This part ties a mast guide to the underside of a travelling carriage. Measure x from the guide's back plane toward the carriage's middle, and y from the mast's centre line, positive to the rear.

- Two carriage beams, 100 mm square steel tubes with corners rounded at 10 mm and level undersides, run across at y −300 and y +250.
- The guide's shelf comes up from below. It is held by four M10 screws at x 52 and 92, y ±45, with 11 mm of thread left above the shelf.
- During set-up the guide moves up to 2 mm in x and y. It is then fixed for good by two 16 mm dowels at x 25, y ±45.

With the lift at its force limit the guide pushes with up to 10.5 kN along y, toward the front. Two per machine make 40 a year. Expect damp and cement dust.

The force runs along the part, from the guide into the two beams, so a flat strip loaded in its own plane does the job. It is laser-cut S235, welded under both beams.

At 650 mm it reaches from the outer face of one beam to that of the other, and so has the full flat of each underside for weld: 80 mm between the rounded corners. Width is 110 mm. Its edge stops 3 mm short of the guide's back plane, so the guide can still move its 2 mm.

Thickness is 10 mm, one diameter of M10 thread. The threads are cut after welding. The dowels carry the 10.5 kN: 5.3 kN each over 16 × 10 mm is 33 MPa. Their holes are reamed through deck and shelf together once the guide is set, because only then is their true place known.

CAD program (CadQuery, mm):

```python
"""Under deck. x = 0 is the guide's back plane, and x is negative toward the carriage's middle; y = 0 is the mast's centre line."""

import cadquery as cq

ENDS = (-1, 1)  # front, rear


def grid(x, y, about=(0, 0)):
    """The four corners of a bolt pattern x by y."""
    return [(about[0] + i * x / 2, about[1] + j * y / 2) for i in ENDS for j in ENDS]


def row(count, pitch):
    return [(k - (count - 1) / 2) * pitch for k in range(count)]


FRONT_Y = -300
REAR_Y = 250
MID_Y = (FRONT_Y + REAR_Y) / 2
DECK = (110, 650, 10)
SHELF_HOLES = grid(40, 90, (-72, 0))
DECK_GAP = 3
DOWEL, DOWEL_HOLES = (16, 26), [(-25, y) for y in row(2, 90)]  # reamed through deck and shelf once the guide is set


result = (
    cq.Workplane("XY")
    .moveTo(-DECK_GAP - DECK[0] / 2, MID_Y)
    .rect(DECK[0], DECK[1])
    .extrude(DECK[2])
    .pushPoints(SHELF_HOLES)
    .circle(10 / 2)
    .cutBlind(DECK[2])
    .pushPoints(DOWEL_HOLES)
    .circle(DOWEL[0] / 2)
    .cutBlind(DECK[2])
)
```
